A gripping jaw turns with an upright 40 mm pin, and this part is its arm, once above and once below. A ring welded under the lower part holds the pin by two flats, and the pin turns in bronze bushes in the head. The pin's axis is the datum, with x toward the jaw's tip and y outward, in mm.

- A cylinder pushes on a 64 mm boss that passes through at (363, 293).
- The jaw's curved shell has its back on a 277 mm radius about (612, 40).
- A web's inner face starts at (150, −16) and runs 206 mm at 26.5° to x.
- A cover lies along y = 375 from x = 362 to 608, then bends inward by 44° with a 20 mm inside radius.

At the supply's 21 MPa, each part takes 99 kN from the cylinder and up to 114 kN at the pin. When the jaw is forced open from outside, the cylinder holds to 25 MPa, which makes these 118 and 136 kN. The jaw is welded, painted and used outdoors; 120 parts a year.

The main loads lie in the plane of the part, so a flat plate carries them best. It is 20 mm S355, laser cut, and bored for the pin.

- **Pivot:** a nose of 85 mm radius round a 40.2 mm bore. The pin does not turn in it. The chamfers leave 18 mm to bear, so the pin presses with up to 136,000 / (40 × 18) = 189 MPa. Across the eye, (170 − 40.2) × 20 = 2,596 mm² remains, or 52 MPa. Both lie under the plate's yield of 345 MPa. The 0.2 mm of play allows for two plates being welded in line.
- **Boss:** a 64.3 mm hole, so that the boss drops in before welding.
- **Shell:** the front is cut to the 277 mm radius and meets the shell's back without a gap.
- **Outer edge:** it follows the cover, with the same bend.
- **Inner edge:** it runs 5 to 8 mm outside the web, which leaves a ledge for the weld.

The model, in OpenSCAD:

```openscad
// Jaw plate.

$fn = 360;

PLATE_20 = 20;
PLATE_12 = 12;
SEAT_PLAY = 0.3;
BOSS_PLAY = 0.2;  // in lugs and bosses that are bored singly and welded on a mandrel
BIG_PIN = 40;
LEAD_IN = 1;
LUG_BORE = BIG_PIN + BOSS_PLAY;
JAW_NOSE = 85;
JAW_EYE = [363, 293];
JAW_BOSS = 64;
GRIP_CENTRE = [612, 40];
GRIP_RADIUS = 250;
JAW_LINER_THICK = 15;
SHELL_RADIUS = GRIP_RADIUS + JAW_LINER_THICK;
SHELL_BACK = SHELL_RADIUS + PLATE_12;
COVER_START = 362;
COVER_Y = 375;
COVER_KNEE = 608;
COVER_ANGLE = 44;
COVER_BEND = 20;
COVER_LIP = 94;
JAW_WEB_START = [150, -16];
JAW_WEB_LENGTH = 206;
JAW_WEB_ANGLE = 26.5;

eps = 0.01;

function polar(radius, angle, centre = [0, 0]) =
    centre + radius * [cos(angle), sin(angle)];

COVER_HEEL = polar(COVER_LIP + 30, -COVER_ANGLE, [COVER_KNEE, COVER_Y]);  // on the lip's line, inside the shell

inner = polar(8, JAW_WEB_ANGLE - 90, polar(JAW_WEB_LENGTH + 30, JAW_WEB_ANGLE, JAW_WEB_START));

// The back edge runs from this corner to touch the nose
back_corner = [COVER_START - 22, COVER_Y];
back_radius = 60;
back_turn = atan2(back_corner.y, back_corner.x) + acos(JAW_NOSE / norm(back_corner)) - 90;

module outline() {
    difference() {
        hull() {
            circle(JAW_NOSE);
            polygon([[0, 0], inner, COVER_HEEL]);
            translate([COVER_KNEE - COVER_BEND * tan(COVER_ANGLE / 2), COVER_Y - COVER_BEND])
                circle(COVER_BEND);
            translate(back_corner + back_radius * [tan(back_turn / 2), -1])
                circle(back_radius);
        }
        translate(GRIP_CENTRE)
            circle(SHELL_BACK);
    }
}

// A through bore with a lead-in chamfer at both ends
module chamfered_bore(radius, thick, lead) {
    rotate_extrude()
        polygon([
            [0, -eps],
            [radius + lead + eps, -eps],
            [radius, lead],
            [radius, thick - lead],
            [radius + lead + eps, thick + eps],
            [0, thick + eps]
        ]);
}

difference() {
    linear_extrude(PLATE_20)
        outline();
    chamfered_bore(LUG_BORE / 2, PLATE_20, LEAD_IN);
    translate([JAW_EYE.x, JAW_EYE.y, -eps])
        cylinder(h = PLATE_20 + 2 * eps, r = (JAW_BOSS + SEAT_PLAY) / 2);
}
```
